The dome of a pool robot lets the pump's jet out at either end. Datum: robot's centre at floor level, x along the travel, z up.

- It closes an opening of 221 x 152 mm in the cover below, whose edge rises from z 127 at the ends to z 161 in the middle.
- Four 3.5 mm screws come from below at x ±64, y ±54, with faces at z 146.
- At each end hangs a flap 36 mm wide on 3 mm pins, at x ±71.5, z 149.3. It swings up 118 degrees and is fitted from below.
- A jet guide under each flap takes two 2.9 mm screws at x ±84, y ±27, on a face at z 129.
- The duct turns underneath, up to z 153.5, within 66 mm radius, or 76 mm below z 130. Its hollow 5 mm pin, on the centre line from a 9 mm shoulder at z 155.5 up to z 173, needs a bearing and draws off trapped air.
- Top below z 200.
- Sun, chlorine, knocks.
- 50,000 a year.

The cover is in full view and full sun, so I mould it in ASA, with a 2.5 mm wall. It domes up to z 178, which leaves room for the duct's pin and stays under the 200 mm limit.

Each flap lies in a hollow in the dome. A notch behind its hinge lets it swing right back. The pin seats are slots open from below, so the flap drops in without being bent, and the guide can shut them afterwards. The window runs straight up and down, as the mould opens, so the two mould halves shut off there without slides.

Four bosses take the screws from below, which keeps the outside free of heads.

A post under the crown is the duct's upper bearing. Air would gather under the crown, since it has no hole. A slit 1.2 mm wide in the post leads that air to the hollow pin, and the pump draws it away.

The part in build123d (millimetres):

```python
"""Top cover."""

import functools
import math
from build123d import *

SMALL_PILOT = 2.3
SMALL_BOSS = 6.4
LARGE_PILOT = 2.8
LARGE_BOSS = 7.4
RING_POINTS, RING_PATCHES = 96, 12
SIDES = [Rot(0, 0, 0), Rot(0, 0, 180)]  # paired pieces repeat by half a turn
AXLE_Z = 41.5
DOME_SCREWS = [(x, y, 146) for x in (-64, 64) for y in (-54, 54)]
SEAM = (155.4, 148.5, 4.3, 80, 64)
COVER_STEPS = [(155, 147, 4.2, 90, 97, 29, 49), (150.5, 139.5, 3.9, 92, 97, 31, 60), (145, 131, 2.8, 104, 136, 7, 57),
               (140, 121, 2.8, 108, 141, 6, 58), (134, 106, 2.9, 108.5, 141, 5, 59), (128.5, 85, 3.2, 121, 160, 0, 50)]
OPENING = (110.5, 76, 2.95, 127.4, 161.5)
DOME = [(110, 74.5, 3, 134, 164.5, 55), (100, 66, 2.9, 145.5, 168, 38), (80, 51, 2.7, 157.5, 171.5, 24), (52, 32, 2.4, 169, 175.5, 15),
        (24, 14, 2.1, 175.9, 177.4, 7), (5, 3, 2, 178, 178, 0)]
DOME_WALL, DOME_LIP = 2.5, 1.2
RECESS_X, RECESS_L, RECESS_W, RECESS_Z, RECESS_SLOPE = 68, 44, 38, 131.3, 10
RECESS_CORNERS = (24, 10)  # front and back
RECESS_FLOOR = [(-66, 155), (-86, 145.4), (-104.5, RECESS_Z)]
FLAP_W = 36
FLAP_PIN = 3
FLAP_X, FLAP_Z, FLAP_TIP, SILL_Z, NOTCH_Z = -71.5, 149.3, -104.6, 129.2, 158
GUIDE_Z = 129
GUIDE_SCREWS = [(-84, -27), (-84, 27)]
DUCT_PIN, DUCT_BOSS_Z, DUCT_PIN_Z = 5, 156, 173
VENT_SLIT = 1.2


def tan(degrees):
    return math.tan(math.radians(degrees))


def polar(r, degrees):
    return r * math.cos(math.radians(degrees)), r * math.sin(math.radians(degrees))


def post(x, y, root, tip, d, draft=0.6):
    """A round boss or core pin along z: d across at its tip, wider toward its root."""
    way = math.copysign(1, tip - root)
    plane = Plane((x, y, root), x_dir=(1, 0, 0), z_dir=(0, 0, way))
    if not draft:
        return Solid.make_cylinder(d / 2, abs(tip - root), plane)
    return Solid.make_cone(d / 2 + abs(tip - root) * tan(draft), d / 2, abs(tip - root), plane)


def rib(x0, x1, y0, y1, root, tip, draft=0.6):
    """A wall or core blade along z: x0 to x1 by y0 to y1 at its tip, wider toward its root."""
    more = abs(tip - root) * tan(draft)
    (x0, x1), (y0, y1) = sorted((x0, x1)), sorted((y0, y1))
    ends = [[(x0 - g, y0 - g, z), (x1 + g, y0 - g, z), (x1 + g, y1 + g, z), (x0 - g, y1 + g, z)] for g, z in ((more, root), (0, tip))]
    return Solid.make_loft([Wire.make_polygon(end) for end in ends], ruled=True)


def both(*shapes):
    return [shape.moved(side) for side in SIDES for shape in shapes]


def beside(points, distance):
    """The points of an open line, moved to its right."""
    out = []
    for k, (x, y) in enumerate(points):
        (x0, y0), (x1, y1) = points[max(k - 1, 0)], points[min(k + 1, len(points) - 1)]
        step = distance / math.hypot(x1 - x0, y1 - y0)
        out.append((x + (y1 - y0) * step, y - (x1 - x0) * step))
    return out


def ring(a, b, n, z, z_mid=None, hump=0, width=50, arch=0):
    """Points round a rounded square that rises toward its middle; arch lifts it over the wheels."""
    points = []
    for k in range(RING_POINTS):
        t = 2 * math.pi * k / RING_POINTS
        t += 0.2 * math.sin(2 * t)
        r = (abs(math.cos(t)) ** n + abs(math.sin(t)) ** n) ** (-1 / n)
        x, y = a * r * math.cos(t), b * r * math.sin(t)
        high = z + ((z_mid or z) - z) * (1 - (x / a) ** 2) + hump * math.exp(-(x / width) ** 2)
        if arch:
            over, blend = AXLE_Z + math.sqrt(max(arch ** 2 - x ** 2, 0)), 10
            high = max(high, over) + max(blend - abs(high - over), 0) ** 2 / (4 * blend)
        points.append(Vector(x, y, high))
    return points


def between(first, second, share, lift=0):
    return [p + (q - p) * share + Vector(0, 0, lift) for p, q in zip(first, second)]


def level(points, z):
    return [Vector(p.X, p.Y, z) for p in points]


def straight(rings):
    return [list(pair) for pair in zip(rings, rings[1:])]


def patches(points):
    """The smooth line through a ring's points, in equal parts."""
    count, step = len(points), len(points) // RING_PATCHES
    at = lambda k: points[k % count]
    heading = lambda k: ((at(k + 1) - at(k - 1)) * 8 - at(k + 2) + at(k - 2)) / 12
    return [Edge.make_spline([at(k + i) for i in range(step + 1)], [heading(k), heading(k + step)], parameters=list(range(step + 1)), scale=False)
            for k in range(step // 2, count, step)]


def sheets(runs):
    return [face for run in runs for face in Shell.make_loft([Wire(patches(points)) for points in run], ruled=len(run) == 2).faces()]


def skin(runs):
    """The solid inside runs of rings; flat lids shut the ends unless the last run returns to the first ring."""
    faces = sheets(runs)
    if runs[0][0] is not runs[-1][-1]:
        faces += [Face(Wire(patches(end))) for end in (runs[0][0], runs[-1][-1])]
    return Solid(Shell(faces))


def cover_rings(depth):
    """The white cover's skin from the seam up to the opening, depth under its outer face."""
    a, b, n, z, arch = SEAM
    seam = ring(a - depth, b - 1.1 * depth, n, z, arch=arch)
    steps = [ring(a - depth, b - depth, n, z - depth, mid - depth, hump, width) for a, b, n, z, mid, hump, width in COVER_STEPS]
    return [seam, *steps, [p - Vector(0, 0, 1.15 * depth) for p in ring(*OPENING)]]


def dome_rings(depth):
    """The top cover's skin from its edge on the white cover up to the crown."""
    shoulder, opening = cover_rings(0)[-2:]
    rings = [between(shoulder, opening, 0.79 + 0.19 * depth / DOME_WALL, 0.15)]
    for a, b, n, z, mid, slope in DOME:
        down, inward = polar(depth, slope)
        rings.append(ring(a - inward, b - inward, n, z - down, mid - down))
    return rings


@functools.cache
def dome_body():
    """All that lies under the middle of the top cover's wall."""
    rings = dome_rings(DOME_WALL / 2)
    return skin([[level(rings[0], 100), rings[0]], rings])


def recess(grow):
    """The hollow round the flap at -x, grown by that much."""
    floor = beside(RECESS_FLOOR, -grow)
    floor[-1] = (floor[-1][0] + 0.35 * grow, RECESS_Z - 0.8 * grow)
    back, top = [(-60, floor[0][1]), (-60, 180), (-125, 180), (-125, floor[-1][1])], [(x, -60, z) for x, z in floor]
    side = Wire([Edge.make_three_point_arc(*top), *Wire.make_polygon([top[0], *[(x, -60, z) for x, z in back], top[-1]], close=False).edges()])
    plans = []
    for z in (120, 181):
        back, front = -RECESS_X + grow + (z - RECESS_FLOOR[0][1]) * tan(3), -RECESS_X - RECESS_L - grow - (z - RECESS_Z) * tan(3)
        wide = RECESS_W + grow + (z - RECESS_Z) * tan(RECESS_SLOPE)
        plan = Face(Wire.make_polygon([(front, -wide, z), (back, -wide, z), (back, wide, z), (front, wide, z)]))
        for x, r in zip((front, back), RECESS_CORNERS):
            plan = plan.fillet_2d(r + grow, [v for v in plan.vertices() if abs(v.X - x) < 0.01])
        plans.append(plan.outer_wire())
    return Solid.extrude(Face(side), (0, 120, 0)) & Solid.make_loft(plans, ruled=True)


def flap_notch(grow=0):
    return rib(-RECESS_X - 0.6, -RECESS_X + 6, -FLAP_W / 2 - 0.4 - grow, FLAP_W / 2 + 0.4 + grow, 140, NOTCH_Z + grow, 0)


@functools.cache
def make_top_cover():
    outside, inside = dome_rings(0), dome_rings(DOME_WALL)
    lip, w = [p - Vector(p.X, p.Y).normalized() * 0.04 + Vector(0, 0, DOME_LIP) for p in outside[0]], FLAP_W / 2 + 0.4
    with BuildPart() as dome:
        add(skin([[*outside[:0:-1], lip], *straight([lip, outside[0], inside[0]]), inside]))
        add(both(recess(DOME_WALL) & dome_body()))
        add([post(x, y, z + 22, z, LARGE_BOSS) & dome_body() for x, y, z in DOME_SCREWS] + [post(0, 0, DOME[-1][3] - DOME_WALL / 2, DUCT_BOSS_Z, DUCT_PIN + 4.4)])
        add(both(rib(FLAP_TIP - 3.2, FLAP_TIP + 4.5, -w - 1.5, w + 1.5, SILL_Z + 5, SILL_Z - 1.6)))  # sill
        add(both(*[post(x, y, FLAP_Z - 2, GUIDE_Z, SMALL_BOSS) for x, y in GUIDE_SCREWS]))
        for way in (-1, 1):  # seats of the flap's pins
            add(both(rib(FLAP_X - 3.6, FLAP_X + 3.6, way * (w + 0.1), way * (w + 2.9), FLAP_Z + 4, FLAP_Z - 3)))
        add(both(recess(0), flap_notch()), mode=Mode.SUBTRACT)
        add(both(rib(FLAP_TIP + 2.5, -RECESS_X - 0.5, -w, w, 120, 160, 0), rib(FLAP_TIP - 1.5, FLAP_TIP + 3, -w, w, SILL_Z, 140, 0)), mode=Mode.SUBTRACT)
        seat = Solid.make_cylinder(FLAP_PIN / 2 + 0.15, 2 * w + 7, Plane((FLAP_X, -w - 3.5, FLAP_Z), z_dir=(0, 1, 0)))
        add(both(seat, rib(FLAP_X - FLAP_PIN / 2 - 0.16, FLAP_X + FLAP_PIN / 2 + 0.16, -w - 3.4, w + 3.4, FLAP_Z - 4, FLAP_Z, 1)), mode=Mode.SUBTRACT)
        add([post(x, y, z, z + 11.5, LARGE_PILOT - 0.2) for x, y, z in DOME_SCREWS], mode=Mode.SUBTRACT)
        add(both(*[post(x, y, GUIDE_Z, GUIDE_Z + 14, SMALL_PILOT - 0.2) for x, y in GUIDE_SCREWS]), mode=Mode.SUBTRACT)
        add(post(0, 0, DUCT_BOSS_Z, DUCT_PIN_Z + 2, DUCT_PIN + 0.05), mode=Mode.SUBTRACT)  # upper bearing of the duct
        add(rib(0, DUCT_PIN + 0.5, -VENT_SLIT / 2, VENT_SLIT / 2, DUCT_BOSS_Z, DUCT_PIN_Z + 1.5), mode=Mode.SUBTRACT)  # lets the air reach the hollow pin
    return dome.part


result = make_top_cover()
```
